- Sets the distance between two preloaded ball bearings, 146 mm outside, that carry a robot arm.
- Place: between a shoulder in the case and the thick face of the rear outer ring. That ring is 126 mm inside.
- The seat's bore is 145.955 mm, with a corner radius of up to 0.4 mm at the shoulder.
- Forty pins, 6 mm thick, end at the same shoulder, on a 132 mm circle. Nothing else keeps them from sliding out. The rims of orbiting discs can also rub there.
- Wanted preload: 0.03 mm over both bearings, about 8 kN. The gap to fill varies by some hundredths from unit to unit around 1 mm.
- One per reducer, 5,000 a year.

Preload of 0.03 mm cannot come from the tolerances of case and bearings alone, so this ring is ground in grades of 0.005 mm, from 0.9 to 1.1 mm. The fitter gauges the parts and chooses one.

Its outside is 144 mm. Laid in centrally, it leaves 0.98 mm to the seat's wall, more than the 0.4 mm corner, so the ring lies flat on the shoulder. But nothing in the case or on the ring keeps it central, and from 0.58 mm off centre it can climb the corner. So the fitter centres it to within 0.2 mm, with a stepped sleeve that enters the seat's bore with 145.8 mm and the ring's hole with 125.8 mm, and lifts the sleeve out before the bearing's ring is pressed in. That leaves 0.38 mm for the blank's tolerances and for a slip as the sleeve comes out; a ring of 145 mm could lie only 0.08 mm off centre in all. The sleeve is bored to 110 mm, because the cranks are already in and stand 12 mm out past the shoulder. Its step goes 0.7 mm into the hole, so that even in a 0.9 mm ring it stays clear of the discs. A ring made to fill the bore would ride up on that corner and tilt the bearing.

The hole is 126 mm, as in the bearing ring. The pins reach from 63 to 69 mm off the axis, so the spacer covers their ends, and still over 5 of their 6 mm if it lies 0.58 mm off centre.

Pins and disc rims rub on it, so it is blanked from hardened spring steel strip, tumbled, and ground on both faces.

The part in build123d (millimetres):

```python
"""Main bearing spacer."""

from build123d import *

MAIN_BORE = 126
SPACER_OD = 144  # clears the seat's corner by 0.58 all round, once a sleeve has centred the ring
SPACER_T = 1
outer = SPACER_OD
inner = MAIN_BORE
thickness = SPACER_T

with BuildPart() as ring:
    with BuildSketch():
        Circle(outer / 2)
        Circle(inner / 2, mode=Mode.SUBTRACT)
    extrude(amount=thickness)

result = ring.part
```
